- Handwheel that winds a shear's back stop to size and shows its travel in millimetres.
- Zero is the shaft's axis at the outer face of the carriage that carries it.
- Shaft: 15.96 mm, plain, standing out 40.5 mm. One turn moves the stop 109.96 mm; the whole range is 5 to 770 mm.
- An index plate lies on the carriage, its upper face 60 mm above the shaft's axis, with its mark pointing at the wheel. The operator looks across it at the wheel's inner face.
- At the shortest setting the blade beam's rear face stands 100 mm in front of the shaft's axis.
- The gauge hangs on two bars held at one end only, so weight counts.
- Turned by hand, often in gloves, among grinding dust. The wheel must not slip on its shaft.
- 60 are needed each year.

One turn is 109.96 mm, so the rim gets 110 marks and each is a millimetre. The error is 0.04 mm a turn, or 0.3 mm over the seven turns of the range.

At 160 mm diameter the marks stand 160π / 110 = 4.6 mm apart, and the wheel still clears the beam by 20 mm. The marks are engraved in the inner face. They reach 7 mm in from the rim, every tenth 13 mm. The longest end 67 mm from the axis, above the index plate at 60. Without figures one ten would look like the next, so the eleven long marks have 0 to 100 engraved beside them, 5 mm high and rising as the stop winds back. The figures stand 67.5 to 72.5 mm from the axis, inside the short marks, and the nearest one shows above the plate at every setting. Each stands to the left of its mark, so that the mark isn't read as a leading 1.

The wheel is turned from 6061 bar, light for the overhung gauge. Three windows and an 8 mm web take out more weight. The rim, 16 mm wide and 24 mm deep, has 5 mm rounds for the hand on its outer side. Its edge at the inner face, round which the fingers close, would be notched by the marks if it were left square. It has a 0.5 mm chamfer, in which the marks, 0.3 mm deep, run out.

The hub is 40 mm long and stands 16 mm out of the rim. Its M6 set screw sits 32 mm from the inner face, where a straight key reaches it.

The part in CadQuery (millimetres):

```python
"""Dial wheel, from the middle of its inner face, which stands 0.5 mm off the carriage; z runs outward along the shaft.
One tick is one millimetre of the gauge's travel."""

from itertools import cycle
from math import pi, radians, tan
import cadquery as cq

ENGRAVE, GRAVER_ANGLE = 0.3, 60
MODULE = 1.75
PINION_TEETH = 20
RACK_PITCH = pi * MODULE
DIAL_TURN = RACK_PITCH * PINION_TEETH  # 109.96, so that a dial of whole millimetres is true within 0.3 over the gauge's range
GAUGE_JOURNAL_D = 16
DIAL_D, DIAL_W, DIAL_HUB_L, DIAL_SCREW_Z, DIAL_TICKS = 160, 24, 40, 32, round(DIAL_TURN)
DIAL_RIM, DIAL_WEB, DIAL_HUB_D, DIAL_SPOKES, DIAL_SPOKE_W, DIAL_TICK_L = 16, 8, 50, 3, 16, [7] * 5 + [13] + [7] * 4
DIAL_ROUND, DIAL_BLEND = 5, 4
EDGE_BREAK = 0.5  # deeper than the ticks, so that they run out in it
DIAL_ZERO = 65  # the tick that reads 0: the wheel is drawn with the stop at 175, which is one turn and 65
FIGURE_R, FIGURE_H, FIGURE_W, FIGURE_LINE = 67.5, 5, 2.5, 0.5  # the radius is that of their feet
# Each digit is one path over six points, numbered in pairs from its foot up: 0 1, 2 3, 4 5
DIGITS = ("01540", "15", "453201", "452310", "1523", "542310", "540132", "450", "2354013", "015423")


def ticks(r, count, lengths):
    """Vee grooves for the face z = 0, from radius r inwards; they take the lengths in turn."""
    half = 2 * ENGRAVE * tan(radians(GRAVER_ANGLE / 2))
    vees = []
    for k, length in zip(range(count), cycle(lengths)):
        vee = (
            cq.Workplane("YZ", origin=(r - length, 0, 0))
            .polyline([(-half, -ENGRAVE), (half, -ENGRAVE), (0, ENGRAVE)])
            .close()
            .extrude(length + 1)
        )
        vees.append(vee.val().rotate(cq.Vector(0, 0, 0), cq.Vector(0, 0, 1), 360 * k / count))
    return cq.Compound.makeCompound(vees)


def figures(count):
    """The strokes of the tens for the face z = 0, upright as seen from before it; each figure stands to the left of its tick."""
    rise, width = (FIGURE_H - FIGURE_LINE) / 2, FIGURE_W - FIGURE_LINE
    strokes = []
    for value in range(0, count, 10):
        for place, digit in enumerate(reversed(str(value))):
            angle = 360 * (DIAL_ZERO - value - place - 0.6) / count
            path = [cq.Vector(FIGURE_R + FIGURE_LINE / 2 + n // 2 * rise, (n % 2 - 0.5) * width, 0) for n in map(int, DIGITS[int(digit)])]
            for a, b in zip(path, path[1:]):
                stroke = cq.Workplane(cq.Plane((a + b) * 0.5, b - a)).box((b - a).Length + FIGURE_LINE, FIGURE_LINE, 2 * ENGRAVE)
                strokes.append(stroke.val().rotate(cq.Vector(0, 0, 0), cq.Vector(0, 0, 1), angle))
    return cq.Workplane("XY").newObject(strokes)


r, bore = DIAL_D / 2, GAUGE_JOURNAL_D / 2
wheel = (
    cq.Workplane("XZ")
    .moveTo(bore, 0)
    .lineTo(r - EDGE_BREAK, 0)
    .lineTo(r, EDGE_BREAK)
    .lineTo(r, DIAL_W - DIAL_ROUND)
    .tangentArcPoint((-DIAL_ROUND, DIAL_ROUND))
    .lineTo(r - DIAL_RIM + DIAL_ROUND, DIAL_W)
    .tangentArcPoint((-DIAL_ROUND, -DIAL_ROUND))
    .lineTo(r - DIAL_RIM, DIAL_WEB + DIAL_BLEND)
    .tangentArcPoint((-DIAL_BLEND, -DIAL_BLEND))
    .lineTo(DIAL_HUB_D / 2 + DIAL_BLEND, DIAL_WEB)
    .tangentArcPoint((-DIAL_BLEND, DIAL_BLEND))
    .lineTo(DIAL_HUB_D / 2, DIAL_HUB_L - 1)
    .tangentArcPoint((-1, 1))
    .lineTo(bore, DIAL_HUB_L)
    .close()
    .revolve(360, (0, 0, 0), (0, 1, 0))
)

windows = (
    cq.Sketch()
    .circle(r - DIAL_RIM - 5)
    .circle(DIAL_HUB_D / 2 + 5, mode="s")
    .parray(r / 2, 0, 360, DIAL_SPOKES)
    .rect(r, DIAL_SPOKE_W, mode="s")
    .reset()
    .vertices()
    .fillet(8)
)
wheel = wheel.cut(cq.Workplane("XY").placeSketch(windows).extrude(DIAL_W))

wheel = wheel.cut(ticks(r, DIAL_TICKS, DIAL_TICK_L))
wheel = wheel.cut(figures(DIAL_TICKS))

screw_hole = cq.Workplane("YZ", origin=(0, 0, DIAL_SCREW_Z)).circle(6 / 2).extrude(DIAL_HUB_D / 2 + 1)
wheel = wheel.cut(screw_hole)

result = wheel
```
